- Levels one corner of a lathe stand. The user turns it from above with an 18 mm spanner.
- Datum: the floor.
- Base arm: 50 mm high, its underside at up to 41 mm. An M12 × 1.75 nut, 10 mm high, is fixed under it. A 2.5 mm washer and a 10.8 mm lock nut go on top.
- Foot: rubber, 16 mm high, under a 3 mm steel plate, both with an 8.5 mm bore. A recess 11 mm deep opens downwards.
- The foot must turn freely and stay on when lifted, by a 1.6 mm washer and a DIN 471 circlip for an 8 mm shaft in the recess.
- Travel: 10 mm or more.
- Load: 610 N.
- 20,000 a year.

The screw needs a shoulder to press on the foot's plate and a thin tip to hold the foot. So an M12 shank, 88 mm long, ends in an 8 mm tip 12 mm long.

With the shoulder at 19 mm, the head's underside is at 107 mm. The lock nut's top is at 104.3 mm when the arm is highest, so it has room to slacken. The arm can come down 12 mm before its nut meets the plate.

The tip ends 7 mm above the floor. Its groove, 7.6 mm across and 0.9 mm wide, starts 9.6 mm below the shoulder: plate 3, rubber 5, washer 1.6. The thread's end chamfer leaves a bearing ring of 22 mm², so 610 N gives 28 MPa.

At this volume it is cold headed in C10C steel, trimmed to a hexagon and thread rolled. The tip and groove are turned, and the screw is blackened.

CAD program (CadQuery, mm):

```python
"""Levelling screw, head up. z = 0 is the head's underside, 107 mm above the floor."""

import math

import cadquery as cq

LEVEL_THREAD_L = 88
TIP_D, TIP_L, TIP_CHAMFER, THREAD_CHAMFER = 8, 12, 0.5, 1
GROOVE_D = 7.6
GROOVE_W = 0.9
FOOT_H = 16
FOOT_PLATE_T = 3
RECESS_H = 11
M8, M10, M12 = 8, 10, 12
ACROSS_FLATS = {M8: 13, M10: 16, M12: 18}
HEAD_H = {M8: 8, M10: 6.4, M12: 7.5}
WASHER_T = {M8: 1.6, M10: 2, M12: 2.5}
GROOVE_AT = FOOT_PLATE_T + FOOT_H - RECESS_H + WASHER_T[M8]  # below the screw's shoulder


def hexagon(across_flats, height):
    """The screw's head, its corners chamfered."""
    r = 0.6 * across_flats
    r_end = r - 0.11 * across_flats
    drop = 0.06 * across_flats
    blank = (
        cq.Workplane("XZ")
        .polyline([(0, 0), (r_end, 0), (r, drop), (r, height - drop), (r_end, height), (0, height)])
        .close()
        .revolve(360, (0, 0), (0, 1))
    )
    prism = cq.Workplane("XY").polygon(6, across_flats / math.cos(math.pi / 6)).extrude(height)
    return blank.intersect(prism)


thread = (
    cq.Workplane("XY")
    .circle(M12 / 2)
    .extrude(-LEVEL_THREAD_L)
    .faces("<Z")
    .edges()
    .chamfer(THREAD_CHAMFER)
)

tip = (
    cq.Workplane("XY", origin=(0, 0, -LEVEL_THREAD_L))
    .circle(TIP_D / 2)
    .extrude(-TIP_L)
    .faces("<Z")
    .edges()
    .chamfer(TIP_CHAMFER)
)

groove = (
    cq.Workplane("XY", origin=(0, 0, -LEVEL_THREAD_L - GROOVE_AT))
    .circle(TIP_D)
    .circle(GROOVE_D / 2)
    .extrude(-GROOVE_W)
)

result = hexagon(ACROSS_FLATS[M12], HEAD_H[M12]).union(thread).union(tip).cut(groove)
```
